A servo motor beside a robot's waist axis turns a central hollow gear through this wheel, which is the slower half of the first reduction.

Requirements, with heights from the wheel's seat:

- Pinion: 26 teeth, module 2.5, 20°; axis 150 mm from the wheel's; teeth from 1 mm below the seat to 21 mm above it.
- Ratio about 3.6.
- Seat: a 130 mm flange with a spigot of 87.97 mm and eight M6 threads, 10 mm deep, on a 112 mm circle.
- A fixed wall lies 26 mm above the seat over the screws.
- Motor torque up to 50.4 N m, reversing; wheel speed about 990 rpm; grease.
- Teeth must run true, since the arm's accuracy passes through them.
- 300 a year.

A centre distance of 150 mm at module 2.5 means 120 teeth in all, so the wheel has 94 and the ratio is 3.62. It is 240 mm across and 20 mm wide, and the pinion overlaps it by 1 mm at each side.

Tooth force is 50.4 / 0.0325 = 1,550 N, or 1,550 / (20 × 2.5) = 31 N/mm² before the tooth-form factor. That is modest, so the steel can be 42CrMo4 as sold, at 30 HRC. A thin ring this wide could warp in quenching. This one is turned, drilled and ground in the bore, then hobbed last on that bore, with no heat treatment afterwards.

The 88 mm bore centres it on the spigot. Eight counterbores, 11 mm wide and 8 mm deep, sink the M6 heads. Left on top, the 6 mm heads would touch the wall, which is just 6 mm above the wheel.

The part in build123d (millimetres):

```python
"""Centre wheel."""

import math
from typing import NamedTuple
from build123d import *

def top(z, x=0, y=0, turn=0):
    return Plane((x, y, z), x_dir=(*polar(1, turn), 0), z_dir=(0, 0, 1))


def polar(r, angle):
    return r * math.cos(math.radians(angle)), r * math.sin(math.radians(angle))


def circle_of(r, count, start=None):
    start = 180 / count if start is None else start
    return tuple(polar(r, start + k * 360 / count) for k in range(count))


PITCH = {3: 0.5, 4: 0.7, 5: 0.8, 6: 1, 8: 1.25, 10: 1.5, 12: 1.75, 16: 2}
CLEAR = {3: 3.4, 4: 4.5, 5: 5.5, 6: 6.6, 8: 9, 10: 11, 12: 13.5, 16: 17.5}
TAP_DRILL = {3: 2.5, 4: 3.3, 5: 4.2, 6: 5, 8: 6.8, 10: 8.5, 12: 10.2, 16: 14}


class Screws(NamedTuple):
    """Screws in the tapped holes of a face; grip is what they clamp between that face and their heads."""
    face: Plane
    spots: tuple
    d: int
    length: float
    grip: float
    fine: float = 0

    @property
    def pitch(self):
        return self.fine or PITCH[self.d]

    @property
    def core(self):
        return self.d - self.fine if self.fine else TAP_DRILL[self.d]

    @property
    def tapped(self):
        return math.ceil(self.length - self.grip + 2 * self.pitch)

    @property
    def drilled(self):
        return math.ceil(self.tapped + 2.5 * self.pitch)

    def heads(self):
        return [self.face.location * Pos(x, y, self.grip) for x, y in self.spots]


BACKLASH = 0.15
WAIST_MODULE = 2.5
WHEEL_TEETH = 94
WHEEL_Z, WHEEL_WIDTH, WHEEL_BORE, WHEEL_SUNK = 306, 20, 88, 8
WHEEL_SCREWS = Screws(top(WHEEL_Z), circle_of(56, 8), 6, 20, WHEEL_WIDTH - WHEEL_SUNK)


def corner_arcs(corners):
    """For each corner (x, y, radius): where its rounding starts, its middle, and where it ends."""
    arcs = []
    for before, (x, y, *r), after in zip(corners[-1:] + corners[:-1], corners, corners[1:] + corners[:1]):
        here = Vector(x, y)
        back, on = (Vector(*before[:2]) - here).normalized(), (Vector(*after[:2]) - here).normalized()
        half, r = math.radians(back.get_angle(on)) / 2, r[0] if r else 0
        arcs.append((here + back * (r / math.tan(half)), here + (back + on).normalized() * (r / math.sin(half) - r), here + on * (r / math.tan(half))))
    return arcs


def arc_face(arcs):
    edges = []
    for (start, middle, end), following in zip(arcs, arcs[1:] + arcs[:1]):
        if (end - start).length > 1e-6:
            edges.append(Edge.make_three_point_arc(start, middle, end))
        if (following[0] - end).length > 1e-6:
            edges.append(Edge.make_line(end, following[0]))
    face = Face(Wire(edges))
    return face if face.normal_at().Z > 0 else -face


def outline(*corners):
    """A polygon whose corners (x, y, radius) are rounded."""
    return arc_face(corner_arcs(corners))


def prism(face, plane, length, taper=0):
    """The sketch on that plane, extruded along its normal (against it if the length is negative)."""
    face = plane * face if length > 0 else -(plane * face)
    way = plane.z_dir * length
    return Solid.extrude_taper(face, way, taper) if taper else Solid.extrude(face, way)


def remove(*solids):
    add(list(solids), mode=Mode.SUBTRACT)


def gear_outline(module, teeth):
    """Involute teeth of 20 degrees, one of them on the x axis."""
    pitch = module * teeth / 2
    base, tip, root = pitch * math.cos(math.radians(20)), pitch + module, pitch - 1.25 * module
    involute = lambda r: math.sqrt(max(r / base, 1) ** 2 - 1) - math.acos(min(base / r, 1))
    half = lambda r: math.degrees((math.pi * module - BACKLASH) / (4 * pitch) + involute(pitch) - involute(r))
    low, edges = max(base, root), []
    for k in range(teeth):
        at = lambda r, side: Vector(*polar(r, k * 360 / teeth + side * half(r)))
        following = Vector(*polar(root, (k + 1) * 360 / teeth - half(root)))
        flank = lambda side: Edge.make_three_point_arc(at(low, side), at((low + tip) / 2, side), at(tip, side))
        edges += [flank(-1), Edge.make_line(at(tip, -1), at(tip, 1)), flank(1), Edge.make_line(at(root, 1), following)]
        edges += [Edge.make_line(at(root, side), at(low, side)) for side in (-1, 1) if low > root]
    face = Face(Wire(edges))
    return face if face.normal_at().Z > 0 else -face


def round_piece(profile):
    with BuildPart() as piece:
        with BuildSketch(Plane.XZ):
            add(outline(*profile))
        revolve(axis=Axis.Z)
    return piece.part


def cut_teeth(module, teeth, start, end):
    blank = Face(Wire.make_circle(module * (teeth / 2 + 2)), [gear_outline(module, teeth).outer_wire()])
    remove(prism(blank, top(start), end - start))


def wheel_profile():
    inside, tip = WHEEL_BORE / 2, WAIST_MODULE * (WHEEL_TEETH / 2 + 1)
    return (inside + 1, 0), (tip, 0), (tip, WHEEL_WIDTH), (inside + 1, WHEEL_WIDTH), (inside, WHEEL_WIDTH - 1), (inside, 1)


with BuildPart() as wheel:
    add(round_piece(wheel_profile()))
    cut_teeth(WAIST_MODULE, WHEEL_TEETH, 0, WHEEL_WIDTH)
    with Locations(top(WHEEL_WIDTH)), Locations(*WHEEL_SCREWS.spots):
        CounterBoreHole(CLEAR[6] / 2, 5.5, WHEEL_SUNK)

result = wheel.part
```
